Between a robot's fixed head and the plate round its neck there is an open gap. Close it against crumbs and splashes.
- Plate: flat, with a 140 mm round hole. The datum is 3 mm in front of the hole's centre. Beneath the plate there is free room to a diameter of 250 mm.
- The head narrows downward through the hole. At 2.5 mm below the plate its outline has these radii from the datum, from front to rear in steps of 22.5 degrees, the same on both sides: 50.5, 50.5, 51.5, 54, 58, 58.5, 57, 54.5 and 53.5 mm.
- The head is painted plastic and must not be scratched. It is put in place after the plate, and may sit a millimetre off.
- No load but its own weight and a wiping cloth.
- 200 a year.

The gap is uneven, 12 to 20 mm wide, and the head may sit a little off. A soft ring copes with both. Closed-cell foam does not soak up water or scratch paint, and it is cut from flat sheet.

The ring is 5 mm thick. Its hole follows the head's outline at half that thickness, in smooth arcs through the given radii. Because the head widens upward, it presses into the hole's upper edge and closes the joint without glue on the head. A plain round hole would gape at the front or crush at the sides, since the radii differ by 8 mm.

The outside is a 166 mm circle, centred on the plate's hole. It overlaps the plate by 13 mm all round, which gives a broad band for bonding to the underside.

The model, in FreeCAD:

```python
"""Neck seal. Closed-cell foam under the collar plate."""

import math
import FreeCAD as App
import Part
from FreeCAD import Vector

collar_hole_y = 3
neck_seal_d, neck_seal_t = 166, 5
neck_seal_radii = (50.5, 50.5, 51.5, 54, 58, 58.5, 57, 54.5, 53.5)  # its hole follows the head, from front to back


def circle_of(radius, count, start=0):
    return [(radius * math.cos(math.radians(start + 360 * k / count)), radius * math.sin(math.radians(start + 360 * k / count))) for k in range(count)]


def arcs_through(points):
    points = [Vector(x, y, 0) for x, y in points]
    arcs = [Part.Arc(points[k], points[k + 1], points[(k + 2) % len(points)]).toShape() for k in range(0, len(points), 2)]
    return Part.Face(Part.Wire(arcs))


seal = Part.makeCylinder(neck_seal_d / 2, neck_seal_t, Vector(0, collar_hole_y, 0))
hole = arcs_through([(r * x, r * y) for r, (x, y) in zip(neck_seal_radii + neck_seal_radii[-2:0:-1], circle_of(1, 16, -90))])
seal = seal.cut(hole.extrude(Vector(0, 0, neck_seal_t)))

result = seal
Part.show(result)
```
